This piece is the fixed front of a robot's rotary joint: it bolts to a link, holds the output bearing's outer ring and the output seal, and passes on 30 Nm at peak, indoors; 1,500 are needed a year. Depths count from its front face, angles from the first tie screw, counter-clockwise as seen from the rear. The link has eight M2.5 screws on a 57 mm circle from -11.25°; the bearing is 51 mm across and lies 3.5 to 8.5 mm deep, nipped from behind by a shim picked to its width; a 1.78 mm X-ring seal, from 1.5 mm deep, runs on a 46 mm rim; the 64 mm housing behind has a 62 mm bore, a lip starting 1.15 mm deep and a floor at 8.5 mm, two 2.5 mm dowels standing 3 mm proud of it (57 mm circle, 22.5° and 157.5°), eight M2.5 tie screws (59 mm circle, heads seated 5 mm deep) and eight M3 side screws, 3.8 mm deep from 11.25°.

The ring must seat on the housing's floor and not on its lip, so its rim is 1 mm thick and stays 0.15 mm off the housing's lip. I turn it from 7075 bar, mill the notches and anodise it clear. The spigot is 61.95 mm, and the bearing slides into a 51.01 mm seat. The seal's seat is 49.3 mm, which leaves 1.65 mm for the 1.78 mm section, a squeeze of 7%.

A round hole for a tie screw would leave 0.1 mm of wall at the spigot's edge, so those holes are slots that open outward, under notches 6 mm wide for the heads. The dowels get radial slots, 2.53 × 3 mm, which fix the angle and leave the centring to the turning gears, within the spigot's play. The link's threads are 6 mm deep. At peak each of those screws sees 30 / 0.0285 / 8 = 132 N across it.

The model, in build123d:

```python
"""Front ring. The fixed mounting face; it holds the seal and the output bearing. Its back is screwed dry onto the gear housing's floor."""

from math import cos, hypot, radians, sin
from build123d import *

SLIP = 0.03
SPIGOT = 0.05  # the ring's play in the housing, on diameter
FLOAT = 0.01  # seats that a bearing ring slides into
LEAD = 0.3  # lead-in chamfer
EDGE = 0.2  # broken edge
PITCH = {2: 0.4, 2.5: 0.45, 3: 0.5}  # ISO 261 coarse threads
SHELL_D = 64
RING_PLATE = 1
RING_CHAMFER = 0.5
RING_BORE, RING_BORE_CHAMFER = 47.2, 0.9
RING_SPIGOT_D = 62
NOTCHES = 8
NOTCH_W, NOTCH_ROOT, NOTCH_DEPTH, NOTCH_BLEND, NOTCH_CHAMFER = 6, 26.8, 5, 0.8, 0.3
TIE_PCD = 59
TIE_HOLE = 2.7
MOUNT_PCD, MOUNT_M, MOUNT_ANGLE = 57, 2.5, -11.25
MOUNT_THREAD = 6
SIDE_HOLE_Z = 3.8
SIDE_HOLE_ANGLE = 11.25
SIDE_M, SIDE_THREAD, SIDE_DRILLED = 3, 3, 3.8
DOWEL_D = 2.5
DOWEL_PCD = 57
DOWEL_ANGLES = (22.5, 157.5)
DOWEL_DEPTH, DOWEL_SLOT_L = 3.6, 3
XR_D = 51
XR_W = 5
XR_Z = 3.5
XR_END = XR_Z + XR_W
SEAL_Z = 1.5
SEAL_SEAT_D = 49.3
ROOM_CORNER = 2.1
UP = (Align.CENTER, Align.CENTER, Align.MIN)
DOWN = (Align.CENTER, Align.CENTER, Align.MAX)
OUTWARD = (Align.MIN, Align.CENTER)


def polar(d, angle):
    return (d / 2 * cos(radians(angle)), d / 2 * sin(radians(angle)))


def spaced(count, first=0):
    return [first + 360 * k / count for k in range(count)]


def pattern(pcd, angles):
    return [polar(pcd, a) for a in angles]


MOUNT_AT = pattern(MOUNT_PCD, spaced(NOTCHES, MOUNT_ANGLE))
SIDE_HOLE_ANGLES = spaced(NOTCHES, SIDE_HOLE_ANGLE)


def corners(outline):
    """The (radius, z) corners of a turned outline, with its chamfers."""
    points, out = [(row[0] / 2, row[1]) for row in outline], []
    for k, (row, (r, z)) in enumerate(zip(outline, points)):
        if len(row) == 2:
            out.append((r, z))
            continue
        for r1, z1 in (points[k - 1], points[(k + 1) % len(points)]):
            share = row[2] / hypot(r1 - r, z1 - z)
            out.append((r + (r1 - r) * share, z + (z1 - z) * share))
    return out


def half_section(outline):
    with BuildSketch(Plane.XZ) as section:
        with BuildLine():
            Polyline(corners(outline), close=True)
        make_face()
    return section.sketch


def prism(sketch, z0, z1, mode=Mode.ADD):
    """Extrudes a sketch between two depths."""
    extrude(sketch.moved(Location((0, 0, z0))), amount=z1 - z0, dir=(0, 0, 1), mode=mode)


def holes(places, d, z0, z1):
    with Locations([(x, y, min(z0, z1)) for x, y in places]):
        Cylinder(d / 2, abs(z1 - z0), align=UP, mode=Mode.SUBTRACT)


def tapped_holes(places, m, z, depth):
    """Blind threads from the face at z, drilled two pitches further; a negative depth points forward."""
    holes(places, m, z, z + depth)
    holes(places, m - PITCH[m], z, z + depth + 2 * PITCH[m] * depth / abs(depth))


def radial(d, angle, z):
    """A place on a cylinder of diameter d, with its Z pointing outward."""
    return Plane((*polar(d, angle), z), x_dir=(0, 0, 1), z_dir=(*polar(2, angle), 0)).location


def radial_holes(angles, z, d, outside, depth):
    with Locations([radial(outside, a, z) for a in angles]):
        Cylinder(d / 2, depth, align=DOWN, mode=Mode.SUBTRACT)


def around(sketch, count, first=0):
    with BuildSketch() as copies:
        with Locations([Rot(0, 0, a) for a in spaced(count, first)]):
            add(sketch)
    return copies.sketch


def notch_bay(wider=0):
    with BuildSketch() as bay:
        with Locations((NOTCH_ROOT - wider, 0)):
            SlotOverall(1.6 * NOTCH_W + 2 * wider, NOTCH_W + 2 * wider, align=OUTWARD)
    return bay.sketch


def notch():
    """The seat of one tie screw, on +X, with its mouth rounded off."""
    mouth = SHELL_D / 2 - 0.1
    with BuildSketch() as cut:
        add(notch_bay())
        with Locations((mouth, 0)):
            RectangleRounded(NOTCH_W, 2.2 * NOTCH_W, ROOM_CORNER, align=OUTWARD)
        fillet([v for v in cut.vertices() if hypot(v.X - mouth, abs(v.Y) - NOTCH_W / 2) < 0.01], NOTCH_BLEND)
    return cut.sketch


def tie_slot():
    with BuildSketch() as cut:
        with Locations(((TIE_PCD - TIE_HOLE) / 2, 0)):
            SlotOverall(2 * TIE_HOLE, TIE_HOLE, align=OUTWARD)
    return cut.sketch


def dowel_slot():
    """On +X. Its flanks clock the piece and back up the screws' friction; its length leaves the centring to the turning gears, within the spigot's play."""
    with BuildSketch() as slot:
        with Locations((DOWEL_PCD / 2, 0)):
            SlotOverall(DOWEL_SLOT_L, DOWEL_D + SLIP)
    return slot.sketch


def dowel_slots():
    with BuildSketch() as slots:
        with Locations([Rot(0, 0, a) for a in DOWEL_ANGLES]):
            add(dowel_slot())
    return slots.sketch


FRONT_RING = [(RING_BORE, 0, RING_BORE_CHAMFER), (SHELL_D, 0, RING_CHAMFER), (SHELL_D, RING_PLATE),
              (RING_SPIGOT_D - SPIGOT, RING_PLATE), (RING_SPIGOT_D - SPIGOT, XR_END, LEAD), (XR_D + FLOAT, XR_END, LEAD),
              (XR_D + FLOAT, XR_Z), (SEAL_SEAT_D, XR_Z, EDGE), (SEAL_SEAT_D, SEAL_Z), (RING_BORE, SEAL_Z)]

with BuildPart() as ring:
    revolve(half_section(FRONT_RING), Axis.Z)
    extrude(around(notch_bay(NOTCH_CHAMFER), NOTCHES), 2 * NOTCH_CHAMFER, dir=(0, 0, 1), taper=45, mode=Mode.SUBTRACT)
    prism(around(notch(), NOTCHES), 0, NOTCH_DEPTH, Mode.SUBTRACT)
    prism(around(tie_slot(), NOTCHES), NOTCH_DEPTH, XR_END, Mode.SUBTRACT)
    tapped_holes(MOUNT_AT, MOUNT_M, 0, MOUNT_THREAD)
    prism(dowel_slots(), XR_END - DOWEL_DEPTH, XR_END, Mode.SUBTRACT)
    radial_holes(SIDE_HOLE_ANGLES, SIDE_HOLE_Z, SIDE_M, RING_SPIGOT_D, SIDE_THREAD)
    radial_holes(SIDE_HOLE_ANGLES, SIDE_HOLE_Z, SIDE_M - PITCH[SIDE_M], RING_SPIGOT_D, SIDE_DRILLED)

result = ring.part
```
